Design the gear that turns a robot's gripper about its own axis. It sits on a hollow aluminium spindle, 32 mm outside and 23 mm inside, and may never slip or come off: the gripper may be holding ordnance.

Measure from the face of the spindle's front bearing, backward. That bearing's inner ring is 38.8 mm across at its face, and the gear must hold its distance from it without rubbing the rest. The pinion has 20 teeth of module 1 and 20°, lies 32 mm off the axis, and its teeth run from 11 to 23 mm. The housing leaves a cavity 48 mm in diameter and 25 mm long.

The torque at the gripper is 10 N m, with peaks of 15 N m, both ways, at up to 60° a second. The cavity is greased. Twenty a year.

A 32 mm centre distance with a 20-tooth pinion of module 1 leaves 44 teeth: (44 + 20) / 2 = 32. The tips are then 46 mm across, 1 mm clear of the cavity all round. The teeth are 10 mm wide and lie inside the pinion's 12 mm, so small errors along the axis cost no contact.

At 15 N m the teeth carry 15 / 0.022 = 680 N. I hob them in quenched and tempered 42CrMo4 and harden them by induction.

A key would cut into a spindle wall of only 4.5 mm, so the gear is pressed on. The bore is ground 0.07 mm under the spindle. With an estimated 30 MPa in the joint and a friction of 0.12, 22 mm of length holds about 125 N m.

To get that length, a 38.5 mm hub runs forward from the teeth. It ends against the bearing's inner ring and touches nothing else.

CAD program (CadQuery, mm):

```python
"""Roll gear. Its axis is z, pointing forward to the gripper; the front bearing's face lies at z = 162, so the brief's distances count down from there."""

import math
import cadquery as cq

ROLL_X = 162
ROLL_TEETH = 44
GEAR_SEAT = 32
PRESS = 0.07
LEAD_IN = 0.5


def polar(r, angle):
    return r * math.cos(math.radians(angle)), r * math.sin(math.radians(angle))


def backlash(module):
    return 0.08 * module


def tooth_gap(module, teeth, span, over=1.3):
    """The gap between two involute teeth of 20 degrees, on +x."""
    pitch_r, base_r = module * teeth / 2, module * teeth / 2 * math.cos(math.radians(20))
    root_r, tip_r = pitch_r - 1.25 * module, pitch_r + over * module
    involute = lambda r: math.tan(a := math.acos(min(base_r / r, 1))) - a
    half = lambda r: math.degrees((math.pi * module / 2 + backlash(module)) / (2 * pitch_r) + involute(r) - involute(pitch_r))
    low = max(base_r, root_r + 0.2 * module)
    radii = [low + (tip_r - low) * (k / 5) ** 1.5 for k in range(6)]
    flanks = [[polar(r, side * half(r)) for r in radii] for side in (-1, 1)]
    feet = [polar(root_r, side * half(low)) for side in (-1, 1)]
    return (
        cq.Workplane("XY", origin=(0, 0, span[0] - 0.5))
        .moveTo(*feet[1])
        .lineTo(*feet[0])
        .lineTo(*flanks[0][0])
        .spline(flanks[0][1:], includeCurrent=True)
        .lineTo(*flanks[1][-1])
        .spline(flanks[1][-2::-1], includeCurrent=True)
        .close()
        .extrude(span[1] - span[0] + 1)
    )


def tooth_gaps(module, teeth, span):
    gap = tooth_gap(module, teeth, span).val()
    return cq.Workplane("XY").polarArray(0, 0, 360, teeth).eachpoint(lambda loc: gap.moved(loc))


GEAR_X = (140, 150)
GEAR_BORE, GEAR_HUB = GEAR_SEAT - PRESS, (GEAR_X[0], ROLL_X)

gear = (
    cq.Workplane("XY", origin=(0, 0, GEAR_X[0]))
    .circle((ROLL_TEETH + 2) / 2)
    .extrude(GEAR_X[1] - GEAR_X[0])
    .faces(">Z")
    .workplane()
    .circle(38.5 / 2)
    .extrude(GEAR_HUB[1] - GEAR_X[1])
)

# A fitting bore with its lead-in.
gear = (
    gear.faces(">Z")
    .workplane()
    .hole(GEAR_BORE)
    .faces(">Z")
    .edges(cq.selectors.RadiusNthSelector(0))
    .chamfer(LEAD_IN)
)

gear = gear.cut(tooth_gaps(1, ROLL_TEETH, GEAR_X))

result = gear
```
